Please link the two neck drives of our humanoid. The lower one turns the head ±60° about a vertical axis, the upper one nods it ±25° about a lateral axis that crosses the first. From that crossing, the lower output faces up, 58 mm below. The upper output faces the robot's left, 16 mm to the left.

Both outputs are 25 mm across, with four M3 threads on a 19 mm circle at 45° and two 3 mm drive pins on the same circle. Wires for the head rise through the hollow middle of the lower drive and twist as it turns.

The head weighs about 1 kg, with its centre some 70 mm above the nodding axis. Allow a sideways knock of 10 g; the drives themselves give only 3 N m. Twenty a year.

The two outputs are at right angles, so the yoke is an angle with two 6 mm legs. I mill it from one block of 7075-T6, since a screwed corner would need room beside the outputs.

The sideways knock bends the upright leg about its thin direction. It is worst at the leg's foot, 52 mm below the nodding axis, where 98 N acts with a lever of 122 mm, about 12 N m. On 27 × 6 mm that is 74 MPa, which leaves ample margin. Higher up, the leg can narrow to 22 mm.

Each leg is slightly wider than the output it sits on. The drive pins fit reamed holes, so they centre the yoke and carry the torque, and countersunk M3 screws only clamp it. The lower leg has a 10 mm hole on the axis, large enough for a bush that protects the twisting wires; the upright leg has one too.

The model, in CadQuery:

```python
"""Neck yoke. The origin is where the two axes cross; x points up, y to the robot's left and z to its back."""

import math
import cadquery as cq

NECK_Z = 485  # waist flange to the nodding axis
CLEARANCE = {2.2: 2.5, 2.5: 2.9, 2.9: 3.4, 3: 3.4, 4: 4.5, 5: 5.5, 6: 6.6}
SUNK_HEAD = 2.24  # countersunk head, in screw diameters


def tangent(a, b):
    """Where the line round two circles (u, v, radius) touches them, going anticlockwise; a negative radius is a hollow."""
    normal = math.atan2(b[1] - a[1], b[0] - a[0]) - math.acos((a[2] - b[2]) / math.dist(a[:2], b[:2]))
    return [(u + r * math.cos(normal), v + r * math.sin(normal)) for u, v, r in (a, b)]


LENGTH = 35
FLANGE = 25
PIN = 3
OUT_SCREW = 3
HOLES_R = 9.5  # screws and pins sit on the same circle
TOP_Z = 382
TOP_T = 10
YOKE_T = 6
BUSH_D = 10
TILT_X = 16
reach = NECK_Z - TOP_Z - TOP_T - LENGTH
face = TILT_X

half = FLANGE / 2 + 1
inner = YOKE_T - reach
clearance, head = CLEARANCE[OUT_SCREW], SUNK_HEAD * OUT_SCREW
pins = [(0, HOLES_R), (0, -HOLES_R)]

foot = (
    cq.Workplane("XY")
    .box(YOKE_T, half + face + YOKE_T, 2 * half, centered=(False, False, True))
    .translate((-reach, -half, 0))
    .edges("|X and <Y")
    .fillet(half - 2)
)

# The arm narrows between its round end and the foot
hollow = (-22, 23, -12)
(x1, z1), (x2, z2) = tangent((0, 0, half), hollow)
(x3, z3), _ = tangent(hollow, (inner, half, 0))
waist = hollow[1] + hollow[2]
arm = (
    cq.Workplane("XZ", origin=(0, face, 0))
    .moveTo(x1, -z1)
    .threePointArc((half, 0), (x1, z1))
    .lineTo(x2, z2)
    .threePointArc((hollow[0], waist), (x3, z3))
    .lineTo(inner, half)
    .lineTo(inner, -half)
    .lineTo(x3, -z3)
    .threePointArc((hollow[0], -waist), (x2, -z2))
    .close()
    .extrude(-YOKE_T)
)

part = foot.union(arm)

# Bush and countersunk screws, from the inside of the foot and the outside of the arm
for plane, origin in [("YZ", (inner, 0, 0)), ("ZX", (0, face + YOKE_T, 0))]:
    part = (
        part.copyWorkplane(cq.Workplane(plane, origin=origin))
        .pushPoints([(0, 0)])
        .hole(BUSH_D, YOKE_T)
        .polarArray(HOLES_R, 45, 360, 4)
        .cskHole(clearance, head, 90, YOKE_T)
    )

# Reamed dowel holes, with a lead-in, from the opposite faces
part = (
    part.copyWorkplane(cq.Workplane("ZY", origin=(-reach, 0, 0)))
    .pushPoints([(z, y) for y, z in pins])
    .cskHole(PIN, PIN + 0.6, 90, YOKE_T)
    .copyWorkplane(cq.Workplane("XZ", origin=(0, face, 0)))
    .pushPoints(pins)
    .cskHole(PIN, PIN + 0.6, 90, YOKE_T)
)

result = part
```
